Two upright aluminium plates face each other in a pipetting head, and each carries two channels. Four of these parts hold the plates together at a fixed distance.

The plates' inner faces are 132 mm apart, and each plate is 6.35 mm thick. The four parts stand square to them, at the corners of a rectangle 100 mm wide and 235 mm high.

Only the rear plate is hung from the machine. The front plate and its channels hang from these four parts alone: take 50 N, half of the 100 N allowed for the whole head. The channels' noses interleave with 0.4 mm between them, so the plates must stay parallel.

When the channels spread, a channel's frame comes within 5.5 mm of the part's axis. The cables tied to that channel's outer flank, 13 mm from the part's mid-length, come within about 2.3 mm of the axis. They pass the lower two parts in about the last 30 mm of the channel's 140 mm way down. With the channel at the top, the thicker bundle that rises from the same flank passes the upper two parts, within about 2 mm of the axis. On the outer side the head's cover is 9 mm from it.

The place is a dry, covered space at 15 to 35 °C. With 150 machines a year we need 600.

What counts is four equal lengths with square ends, so each is a round rod, turned from aluminium 6061-T6 to 132 mm, with one flat milled across the middle.

**Diameter.** At 10 mm the rod clears the frames of the spread channels by 0.5 mm, so there is little room for more. Their cables need more; see below. Each rod carries 50 / 4 = 12.5 N. With both ends clamped flat, the front plate sinks by 12.5 x 132³ / (12 x 69,000 x 491) = 0.07 mm. A 6 mm rod would let it sink about 0.5 mm, and the front pair of channels would hang visibly lower than the rear pair.

**Ends.** The full 10 mm face bears on the plate, which keeps the rod square to it. An M4 thread, 11 mm deep, is tapped in each end on the axis. It takes about 10 mm of screw or stud through the plate, and nothing stands out at the side toward the channels.

**Cables.** Rods left round all along are in the way. When a fully spread channel goes right down, its cables run 5 - 2.3 = 2.7 mm into such a lower rod. When it is at the top, such an upper rod pushes the rising bundle about 5 - 2 = 3 mm aside, and the bundle rubs there. So all four have a flat 4.5 mm deep and 42 mm long across the middle, fitted facing the channels. Hold the rod by this flat while its end screws are tightened, so that it doesn't turn. The cables pass the lower rods with 1.8 mm to spare, which leaves room for the tie's strap, and the upper rods with about 1.5 mm. The rod hardly bends at mid-length, so the front plate still sinks by about 0.07 mm.

The part in FreeCAD (millimetres):

```python
"""Tie rod."""

import FreeCAD as App
import Part
from FreeCAD import Vector

Z = Vector(0, 0, 1)
SIDES = (1, -1)
PITCH = {1.6: 0.35, 2: 0.4, 2.5: 0.45, 3: 0.5, 4: 0.7, 5: 0.8, 6: 1, 8: 1.25}

PLATE_Y = 66
FLAT_DEPTH, FLAT_L = 4.5, 42  # lets the channels' cables pass


def tapped(body, point, way, size, depth):
    """Blind threads, with the tap drill three pitches deeper."""
    core, deep = size - PITCH[size], depth + 3 * PITCH[size]
    body = body.cut(Part.makeCylinder(size / 2, depth, point, way))
    body = body.cut(Part.makeCylinder(core / 2, deep, point, way))
    return body.cut(Part.makeCone(core / 2, 0, 0.3 * core, point + way * deep, way))


rod = Part.makeCylinder(10 / 2, 2 * PLATE_Y, Z * -PLATE_Y, Z)
for s in SIDES:
    rod = tapped(rod, Z * (s * PLATE_Y), Z * -s, 4, 11)
# The flat, fitted facing the channels
rod = rod.cut(Part.makeBox(10, 20, FLAT_L, Vector(10 / 2 - FLAT_DEPTH, -10, -FLAT_L / 2)))

result = rod
Part.show(result)
```
